- Seals a motor's cable outlet to the flat lid below it, to IP67. It must survive a few cable changes.
- Datum: centre of the outlet's four screws, at x = ±10.3, y = ±7.7.
- Lid: flat, with an opening of about 10.2 x 11.4 mm centred at y = 1.25.
- Outlet: its foot has a recess 0.8 mm deep and 14.9 mm wide, open at front and rear. At y = 0 the recess widens to 17.3 mm over a length of 2.7 mm. The outlet's hollow above is 11 x 12.5 mm, also centred at y = 1.25.
- The foot is screwed down solid on the lid, on both sides of the recess.
- A connector 10 mm wide passes through, from y = 0.7 to y = 6.8.
- Yearly need: 20,000.

The outlet bottoms on the lid, so the recess sets the squeeze and the screws can't crush the rubber. In 0.8 mm of depth a 1 mm sheet gives 20%.

A flat ring of even thickness is simply cut from nitrile sheet with a steel rule. It is 14.2 x 15.5 mm, with a hole of 10.4 x 11.6 mm that clears the connector. That leaves 1.9 mm of rubber all round, inside the four screws. The outlet's hollow is wider than the hole, so the land that is squeezed is 1.6 mm at the sides and 1.5 mm at the ends.

The recess is open at both ends, so it can't place the gasket lengthwise. An ear on each side, 2 mm long and standing out 1.2 mm, drops into the wider part and does that. The ears have 0.35 mm of play all round.

CAD program (build123d, mm):

```python
"""Power gasket."""

import math
from types import SimpleNamespace as Sizes
from build123d import *

SIDE = 86
AXIS_H = SIDE / 2
PAD_H = 2
PAD_Y = SIDE / 2 + PAD_H
TOWER_SLOT = (9.4, 5, 2.2)
SLEEVE = Sizes(fit=0.1, wall=0.5, l=11.5, out=0.8)  # for another outlet's gasket; not used here
LID_T = 3
LID_H = AXIS_H + PAD_Y  # its underside above the floor
GASKET_T = 1
GASKET_EAR = 1.2
POWER = Sizes(x=0, y=90.5, z=LID_H + LID_T, flange=(25, 20, 4), screws=(10.3, 7.7), front=-6.5, back=9, w=14, front_w=15.6, h=12.6,
              axis=6, thread=11, neck=7.4, cable=6.5, nut=14.2, nut_l=10.6, ribbed=8, flats=11.9, way=(10.4, 11.6), claw_out=0)
WAY_R = 1.5  # corners of the power leads' way


def outline(points, plane=Plane.XY):
    """A face through (a, b) or (a, b, corner radius)."""
    with BuildSketch(plane) as sketch:
        with BuildLine():
            Polyline(*[p[:2] for p in points], close=True)
        make_face()
        for radius in sorted({p[2] for p in points if len(p) > 2}):
            places = [p[:2] for p in points if p[2:] == (radius,)]
            fillet([v for v in sketch.vertices() if any(math.dist(p, (v.X, v.Y)) < 0.001 for p in places)], radius)
    return sketch.sketch


def way_y(o):
    """Middle of an outlet's hood, and of the opening under it."""
    return (o.front + o.back) / 2


def sleeve_outline(inset=0):
    grow = SLEEVE.fit - inset
    return [size + k * grow for size, k in zip(TOWER_SLOT, (2, 2, 1))]


def gasket_outline(o, back, play=0):
    """Under the hood's walls, with an ear at each side that places it."""
    half, ear = o.nut / 2 + play, 1 + play
    side = [(half, o.front), (half, -ear), (half + GASKET_EAR, -ear), (half + GASKET_EAR, ear), (half, ear), (half, back)]
    return side + [(-x, y) for x, y in side[::-1]]


def gasket_way(o):
    return (*o.way, WAY_R) if o is POWER else sleeve_outline()


o = POWER

with BuildPart() as gasket:
    with BuildSketch():
        add(outline(gasket_outline(o, o.back)))
        with Locations((0, way_y(o))):
            RectangleRounded(*gasket_way(o), mode=Mode.SUBTRACT)
    extrude(amount=GASKET_T)

result = gasket.part
```
